Each rotor drive of a toy quadcopter needs a piece that holds a motor and the rotor's lower bush at exactly 10.8 mm centres. Zero is the motor's front face. The motor is 8 mm across and 16.5 mm long, and its 3.8 mm pinion must pass upward. The bush is 4 mm across and 2 mm long, with its top at +1.0 mm.

Posts of the two shells meet the piece at 0 from below and +1.0 from above: 21 mm inboard of the rotor, 11.6 mm outboard and 11.6 mm to each side. Screws of 1.4 mm pass through the first two, and the side posts have holes for locating the shells, 1.6 mm across below and 1.55 mm above, and at least 1.3 mm deep. The gear turns from +1.6 mm up. Below, the motor's housing is at least 10 mm wide at the motor's axis down to 7.8 mm, with its back wall 5 mm behind that axis. Two 0.8 mm leads climb there and mustn't rattle. Tooth force reaches 0.75 N, the motor runs warm, and 400,000 are needed a year.

Both axes belong in one moulding, since a joint between them would add its play to the gear centres. Nylon suits it: it stands the motor's warmth, and its crush ribs give without cracking.

A 1 mm deck fills the space between the shells' posts and is clamped there. Pins of 1.4 mm stand 1.2 mm out of both its faces at the side posts, so one piece lines up both shells. Below the deck a tube 7.8 mm deep takes the motor between six ribs that bite 0.2 mm on the diameter, until its face meets the deck. A 4.8 mm hole lets the pinion through. The bush is pressed in from above onto a 1 mm floor.

Pairs of lips on the tube's rear corners form two grooves for the leads. They narrow from 0.9 to 0.76 mm toward the deck, so the leads are pinched there. Everything draws up or down from the deck, and a plain two-part tool makes it.

The part in CadQuery (millimetres):

```python
"""Motor carrier. The motor's front face, zero in the brief, lies at z = 59.3 here. The rotor's axis is at x = y = 0 and the motor's at x = -10.8.
ARM, TAIL_X and TIP_X count from the middle of the aircraft."""

import math
import cadquery as cq

DRAFT = 1.0
PLAY = 0.2  # room round the motor and the bush, on the diameter, which the crush ribs bridge
CRUSH = 0.2
ARM = 105
CLEAR_D = 1.6
BOSS_D = 3.2
TAIL_X = 84
TIP_X = 116.6
MOTOR_WIRE = 0.8
MODULE = 0.3
PINION_TEETH = 10
GEAR_TEETH = 62
CENTRES = MODULE * (PINION_TEETH + GEAR_TEETH) / 2
DECK_LOW, DECK_TOP, CARRIER_LOW = 59.3, 60.3, 51.5
DOWEL_Y = 11.6
DOWEL_D = 1.4
DOWEL_L = 1.2
MOTOR_D = 8
GROOVE_R, GROOVE_ANGLE, GROOVE_LIP = 5.3, 131, 0.6  # two grooves on the carrier grip the motor's leads in the corners of the motor's housing
BUSH_D = 4
BUSH_L = 2
SHAFT_HOLE = 2.8
LOW_BUSH = DECK_TOP - BUSH_L
BUSH_FLOOR = 57.3


def post(x, y, tip, root, diameter, draft=DRAFT):
    """An upright pin of that diameter at the level tip, growing by the draft toward the level root."""
    height = abs(root - tip)
    base, way = cq.Vector(x, y, tip), cq.Vector(0, 0, math.copysign(1, root - tip))
    if not draft:
        return cq.Solid.makeCylinder(diameter / 2, height, base, way)
    return cq.Solid.makeCone(diameter / 2, diameter / 2 + height * math.tan(math.radians(draft)), height, base, way)


def rib(x, y, tip, root, length, width, draft=DRAFT / 2):
    """An upright block of that size at the level tip, growing by the draft toward the level root."""
    grow = 2 * abs(root - tip) * math.tan(math.radians(draft))
    return (
        cq.Workplane("XY", origin=(x, y, tip))
        .rect(length, width)
        .workplane(offset=root - tip)
        .rect(length + grow, width + grow)
        .loft(ruled=True)
    )


def ribbed_seat(x, mouth, end, diameter, tight=CRUSH):
    """The room for a round part that is pressed between six crush ribs, which taper out at the mouth."""
    way, r = math.copysign(1, end - mouth), 0.4
    outline = [(0, mouth), (0.1, mouth), (r, mouth + way * 0.5), (r, end + way), (0, end + way)]
    crush = cq.Workplane("XZ").polyline(outline).close().revolve(360, (0, 0, 0), (0, 1, 0)).val()
    ribs = (
        cq.Workplane("XY", origin=(x, 0, 0))
        .polarArray((diameter - tight) / 2 + r, 30, 360, 6)
        .eachpoint(lambda place: crush.moved(place), True)
    )
    return cq.Workplane(obj=post(x, 0, mouth, end, diameter + PLAY, 0)).cut(ribs)


motor, tube = -CENTRES, MOTOR_D + 1.6
lips = [
    cq.Location((motor, 0, 0))
    * cq.Location((0, 0, 0), (0, 0, 1), side * GROOVE_ANGLE)
    * cq.Location((GROOVE_R - 0.3, way * (MOTOR_WIRE + 0.1 + GROOVE_LIP) / 2, 0))
    for side in (1, -1)
    for way in (1, -1)
]

deck = (
    cq.Sketch()
    .push([(motor, 0)])
    .circle(tube / 2 + 0.1)
    .push(lips)
    .rect(1.34, GROOVE_LIP + 0.14)
    .push([((TAIL_X - ARM + motor) / 2, 0)])
    .slot(motor - (TAIL_X - ARM), 4.6)
    .push([(motor / 2, 0)])
    .slot(CENTRES, BUSH_D + 2.2)
    .push([((TIP_X - ARM) / 2, 0)])
    .slot(TIP_X - ARM, BOSS_D + 0.2)
    .push([(0, 0)])
    .slot(2 * DOWEL_Y, BOSS_D, 90)
    .push([(TAIL_X - ARM, 0), (TIP_X - ARM, 0)])
    .circle(CLEAR_D / 2, mode="s")
    .reset()
    .clean()
)
carrier = cq.Workplane("XY", origin=(0, 0, DECK_LOW)).placeSketch(deck).extrude(DECK_TOP - DECK_LOW)

carrier = carrier.union(post(motor, 0, CARRIER_LOW, DECK_LOW, tube, 0.6))
carrier = carrier.union(post(0, 0, BUSH_FLOOR, DECK_LOW, BUSH_D + 1.8))
lip = rib(0, 0, CARRIER_LOW, DECK_LOW, 1.2, GROOVE_LIP).val()
for place in lips:
    carrier = carrier.union(lip.moved(place))
carrier = carrier.union(rib(motor / 2 + 1, 0, BUSH_FLOOR + 0.2, DECK_LOW, 5, 1))

dowels = (
    cq.Workplane("XY", origin=(0, 0, DECK_LOW - DOWEL_L))
    .pushPoints([(0, -DOWEL_Y), (0, DOWEL_Y)])
    .circle(DOWEL_D / 2)
    .extrude(DECK_TOP - DECK_LOW + 2 * DOWEL_L)
    .edges("%CIRCLE")
    .chamfer(0.3)
)
carrier = carrier.union(dowels)

carrier = carrier.cut(ribbed_seat(motor, CARRIER_LOW, DECK_LOW, MOTOR_D)).cut(post(motor, 0, DECK_LOW, DECK_TOP, 4.8, 0))
carrier = carrier.cut(ribbed_seat(0, DECK_TOP, LOW_BUSH, BUSH_D)).cut(post(0, 0, BUSH_FLOOR, LOW_BUSH, SHAFT_HOLE, 0))

result = carrier
```
